- Job: carries a pair of wheels under a model train's tender and makes both turn together.
- Frames: two plates, 1.5 mm thick, with outer faces 34.5 mm apart. Each has a round bearing hole of 4.54 mm.
- Wheels: outside each frame sits a stack of three discs, 4.5 mm thick in all, with a slot of 2.12 x 3.0 mm. The stack is pressed on by hand and must stop 0.25 mm from the frame.
- Nothing may stand out beyond the wheel's face.
- Load: a share of the tender's weight, under 1 N. Slow rolling, dry, no lubricant.
- No glue or metal parts; flat sheet stock, 1.5 mm thick, is to hand.
- 200,000 complete axles a year, four a train.

With flat sheet only, the nearest thing to a round axle is a square one. Two identical plywood strips, 1.5 mm thick and 3 mm wide, lie face to face and make a 3 x 3 mm journal. Over its corners it measures 4.24 mm, which leaves 0.3 mm of play in the bearing. As it turns, the frame rises and falls by only 0.06 mm. A single 3 x 1.5 mm strip in a bore with the same play would give about 0.15 mm.

The full width is 35 mm long, so its shoulders stop the wheels 0.25 mm outside each frame. Beyond them each strip narrows to a 2.2 mm tenon, 0.08 mm tight in the discs, which also keeps the strips together. The tenons are 4.5 mm long and end flush with the wheel, 44 mm overall.

The strips are laser-cut with the face grain lengthwise, 400,000 a year.

CAD program (CadQuery, mm):

```python
"""One of the two strips of a tender axle."""

import cadquery as cq

T = 1.5  # set to each batch's measured thickness
H = T / 2
END_PLAY = 0.25
LEAD = 0.25  # chamfer on a tab's tip
AXLE_W = 3
AXLE_TENON = 2.2
HUB = H + END_PLAY + H  # from a frame's middle plane to that of the first disc outside it
TENDER_FRAME_Y = 16.5

hub_y = TENDER_FRAME_Y + HUB
tip = hub_y + 3 * T - H

tabs = (
    cq.Workplane("XY")
    .box(AXLE_TENON, 2 * tip, T, centered=(True, True, False))
    .edges("|Z")
    .chamfer(LEAD)
)

result = (
    cq.Workplane("XY")
    .box(AXLE_W, 2 * hub_y - T, T, centered=(True, True, False))
    .union(tabs)
)
```
